Everything in a 2U battery module stands on this piece. Datum: middle of the front panel's face, underside; x right, y back, z up, mm.
- Body 440 wide; rear wall's outer face at y 368.8. A cover closes the sides down to z 14. The front panel reaches back to y 21.5, its lugs at the sides to y 32.5.
- A 13 kg tray slides forward on the floor.
- Welded on without a jig: a frame with 4.5 holes at (±175, y 31.2), and two guides with 4.3 slots at (±127.3, y 70.7 and 310.7).
- Also welded to the floor: a tray stop, 100 wide and centred, from y 345.6 to 359.8.
- M3 threads in the rear wall, at x; z: cover ±213; 21 and 0; 78.5. Port box −130, 102; 11.5, 66.5. Ports −113, −94, 66, 85; 39. Breaker −46, 18; 60.
- M4: earth (204, z 8.5), cable clips (192, y 215 and 285).
- Upright 38 x 20 grommet holes at (−71 and 43, z 36).
- Warm air leaves at the rear; no 12.5 mm probe enters.
- 1,000 a year.

Floor, low sides and rear wall come from one blank of 1.2 mm DC01, so the tray's floor and the wall that carries the electrics need no joint between them. The sides stop at z 13, which leaves the harness reachable until the cover goes on. Their rims turn inwards and stiffen the long edges.

The forms suit a turret punch. Six half-shears, 4 mm across and 0.6 mm high, enter the holes of frame and guides and take the place of a weld jig. The tray stop has none: a 7.8 mm spacer between its foot and the rear wall sets it for welding, with a 1.5 mm chamfer along its lower edge at the wall to clear the bend's inside radius of 1.2. The thirteen M3 threads are tapped collars, because 1.2 mm alone holds too few turns; with the collar there are 2.3 mm of thread. Earth nut and clip studs are pressed into plain holes.

Air leaves through two grids of eighteen 8.5 mm squares, one at each side of the port box. Powder coat follows the welding, with threads and earth point masked.

CAD program (CadQuery, mm):

```python
"""Base."""

import cadquery as cq

T = 1.2
BEND = 2 * T
COLLAR = 1.1  # tapped: with the sheet 2.3 of thread
CLINCH = {3: (4.2, 6.3, 1.5), 4: (5.4, 7.9, 2), 5: (6.4, 8.7, 2)}  # hole, body, height
SIDE, HEIGHT, DEPTH = 220, 86, 370
CASE_Y, WALL_Y = 22.5, DEPTH - T  # front edge of the cover, outside of the rear wall
SEAM_Z = 13
RIM = 6.5
VENT, VENT_PITCH, VENT_X, VENT_Z = 8.5, 11, 161, 42
COVER_SCREW_X = 213
COVER_SCREW_Z = (21, 78.5)
EARTH_X, EARTH_Z = 204, 8.5
FRAME_Y = 38.5
PEG_D, PEG_H, PEG_IN, PEG_X, PEG_Y = 4, 0.6, 8.5, 175, 120  # half-shears that place guides and frame for welding
PANEL_Y = CASE_Y - 1
BOX_X = -14
BOX_Z = 39
BOX_W = 214
BOX_FOOT = 14
BOX_SCREWS = (232, 55)
HOUSING_HOLES = (22, 41)
PORT_X = BOX_W / 2 + BOX_FOOT
RAIL_SCREW_X = 32
RAIL_SCREW_Z = 60
OVAL, OVAL_X, OVAL_Z = (38, 20), 57, 36  # the harness sweeps through these holes aslant
BATTERY = (94, 151, 65)
CHANNEL = 18
PLAY = 0.8
ROW = BATTERY[0] + 2 * PLAY  # width of a row of batteries in the tray, with its play
TRAY_X, TRAY_L = CHANNEL + ROW + T, 2 * BATTERY[1] + 3 * PLAY
TRAY_Y = FRAME_Y + TRAY_L / 2
GUIDE_GAP = 4
GUIDE_X = TRAY_X + GUIDE_GAP
CLIP_SCREW = 12
CLIP_X = 180
CLIP_Y = (215, 285)
BOTH = (-1, 1)

# places on the rear wall, as (x, z)
COVER_SCREWS = [(s * COVER_SCREW_X, COVER_SCREW_Z[0]) for s in BOTH] + [(0, COVER_SCREW_Z[1])]
BOX_HOLES = [(BOX_X + s * BOX_SCREWS[0] / 2, BOX_Z + u * BOX_SCREWS[1] / 2) for s in BOTH for u in BOTH]
PORT_HOLES = [(BOX_X + s * (PORT_X - x), BOX_Z) for s in BOTH for x in HOUSING_HOLES]
RAIL_HOLES = [(BOX_X + s * RAIL_SCREW_X, RAIL_SCREW_Z) for s in BOTH]
WALL_COLLARS = COVER_SCREWS + BOX_HOLES + PORT_HOLES + RAIL_HOLES
WALL_OVALS = [(BOX_X + s * OVAL_X, OVAL_Z) for s in BOTH]
WALL_EARTH = (EARTH_X, EARTH_Z)

# places on the floor, as (x, y)
FRAME_PEGS = [(s * PEG_X, FRAME_Y + T - PEG_IN) for s in BOTH]
PEGS = FRAME_PEGS + [(s * (GUIDE_X + PEG_IN), TRAY_Y + e * PEG_Y) for s in BOTH for e in BOTH]
CLIP_STUDS = [(CLIP_X + CLIP_SCREW, y) for y in CLIP_Y]


def block(x, y, z):
    """A box between the given limits."""
    return (
        cq.Workplane("XY")
        .box(x[1] - x[0], y[1] - y[0], z[1] - z[0])
        .translate((sum(x) / 2, sum(y) / 2, sum(z) / 2))
    )


def on_wall(points, depth=0):
    """Points on the rear wall, at a depth from its outside; extrusions go inward."""
    return cq.Workplane("XZ", origin=(0, WALL_Y - depth, 0)).pushPoints(points)


def on_floor(points, z=0):
    return cq.Workplane("XY", origin=(0, 0, z)).pushPoints(points)


# floor with the sides and their rims
span = (FRAME_Y + 2, WALL_Y - BEND)
base = (
    block((-SIDE, SIDE), span, (0, SEAM_Z))
    .edges("|Y")
    .fillet(BEND)
    .cut(block((T - SIDE, SIDE - T), span, (T, SEAM_Z - T)).edges("|Y").fillet(T))
    .cut(block((RIM - SIDE, SIDE - RIM), span, (SEAM_Z - BEND, SEAM_Z)))
)

# closes the rear corners
corner = block((SIDE - T, SIDE), (WALL_Y - BEND, DEPTH), (BEND, SEAM_Z - BEND))
base = base.union(corner).union(corner.mirror("YZ"))

# floor with the rear wall
span = (BEND - SIDE, SIDE - BEND)
rear = (
    block(span, (PANEL_Y + 2, WALL_Y), (0, HEIGHT - BEND))
    .edges("|X")
    .edges(">Y and <Z")
    .fillet(BEND)
    .cut(
        block(span, (PANEL_Y + 2, WALL_Y - T), (T, HEIGHT - BEND))
        .edges("|X")
        .edges(">Y and <Z")
        .fillet(T)
    )
)
base = base.union(rear)

# vents and harness holes
for s in BOTH:
    base = base.cut(
        cq.Workplane("XZ", origin=(BOX_X + s * VENT_X, WALL_Y, VENT_Z))
        .rarray(VENT_PITCH, VENT_PITCH, 3, 6)
        .rect(VENT, VENT)
        .extrude(T)
    )
base = base.cut(on_wall(WALL_OVALS).slot2D(*OVAL, 90).extrude(T))

# pegs, pressed up from below
base = base.union(on_floor(PEGS, T).circle(PEG_D / 2).extrude(PEG_H))
base = base.cut(on_floor(PEGS).circle(PEG_D / 2).extrude(PEG_H))

# earth and clip studs
base = base.cut(on_wall([WALL_EARTH]).circle(CLINCH[4][0] / 2).extrude(T))
base = base.cut(on_floor(CLIP_STUDS).circle(4 / 2).extrude(T))

# tapped collars inside the rear wall
base = base.union(on_wall(WALL_COLLARS, T).circle((3 + T) / 2).extrude(COLLAR))
base = base.cut(on_wall(WALL_COLLARS).circle(3 / 2).extrude(2 * T))

result = base
```
